- One of two equal supports that hold a touch display on a robot's deck, leaning back 21 degrees from upright.
- Datum: the line where the plane of the display's back meets the deck's top. The display faces away from the support.
- Deck: M3 screws come up from below, 9 and 22 mm in front of the datum, on the support's side. The deck ends 2 mm in front of the datum.
- Display case: M3 screws go into the support square to the leaning face, 18 and 44 mm up the slope from the datum.
- The case's bearing strip is 14 mm wide.
- Load: the display weighs 0.4 kg. A finger may push with 20 N on the top or the bottom of the screen, 43 mm up or down the slope from the datum, shared by the two supports.
- Both sets of screws are undone for repairs.
- Two a year, indoors.

Two faces at a fixed angle with screws in both make a solid wedge the simplest shape. It is 14 mm thick, like the strip it bears on, and about 48 mm high, so the upper screw at 44 mm up the slope still has material round it.

I print it in PETG lying on its side. The layers then run from the leaning face down into the foot, and a push on the screen does not try to peel them apart.

Half the finger's push, 10 N, at the top of the screen acts about 33 mm from the wedge's front edge, so the rear foot screw sees some 17 N. At the bottom of the screen it tips the foot the other way, about its rear edge, with a lever of 44 mm: the front foot screw then sees some 20 N, and the display's weight adds under 2 N. Brass heat-set inserts hold that and survive repeated opening, which threads in plastic would not. The four holes are 7.5 mm deep; the upper one still leaves about 3.5 mm to the front face.

The toe where slope and deck top would meet is cut off upright, 5.6 mm high, since the deck ends 2 mm short of that line. The foot stops just inside the deck's edge and bears on it over its whole length.

The model, in OpenSCAD:

```openscad
/*
Display bracket. Wedge between the deck and the back of the case.

Its origin lies on the datum, midway through its thickness; x points toward the display and y up, so LEFT points down here.
DISPLAY_X, WEDGE_FRONT and WEDGE_FEET are places along the robot, with the datum at DISPLAY_X.
*/

$fn = 96;

INSERT_D = 4;
INSERT_HOLE_DEPTH = 7.5;
EDGE_BREAK = 0.3;
DISPLAY_X = 125;
DISPLAY_LEAN = 21;
WEDGE_T = 14;
WEDGE_FRONT = 98;
WEDGE_RISE = 52;
WEDGE_TOE = 6;
WEDGE_FEET = [103, 116];
WEDGE_BOLTS = [18, 44];
LEFT = [90, 0, 0];  // turns z to point left
eps = 0.01;

// Blind hole with a lead-in for a heat-set insert; its mouth's z points out of the piece.
module insert_hole() {
    r = INSERT_D / 2;
    rotate_extrude()
        polygon([
            [0, eps],
            [0, -INSERT_HOLE_DEPTH],
            [r, -INSERT_HOLE_DEPTH],
            [r, -EDGE_BREAK],
            [r + EDGE_BREAK, 0],
            [r + EDGE_BREAK, eps]
        ]);
}

slope = [-sin(DISPLAY_LEAN), cos(DISPLAY_LEAN)];
front = WEDGE_FRONT - DISPLAY_X;
top = slope * WEDGE_RISE;
toe = slope * WEDGE_TOE;

module wedge() {
    difference() {
        linear_extrude(height = WEDGE_T, center = true)
            polygon([[front, 0], [toe.x, 0], toe, top, [front, top.y]]);

        for (x = WEDGE_FEET)
            translate([x - DISPLAY_X, 0, 0])
                rotate(LEFT)
                    insert_hole();

        for (v = WEDGE_BOLTS)
            translate([slope.x * v, slope.y * v, 0])
                rotate([0, 90, DISPLAY_LEAN])
                    insert_hole();
    }
}

wedge();
```
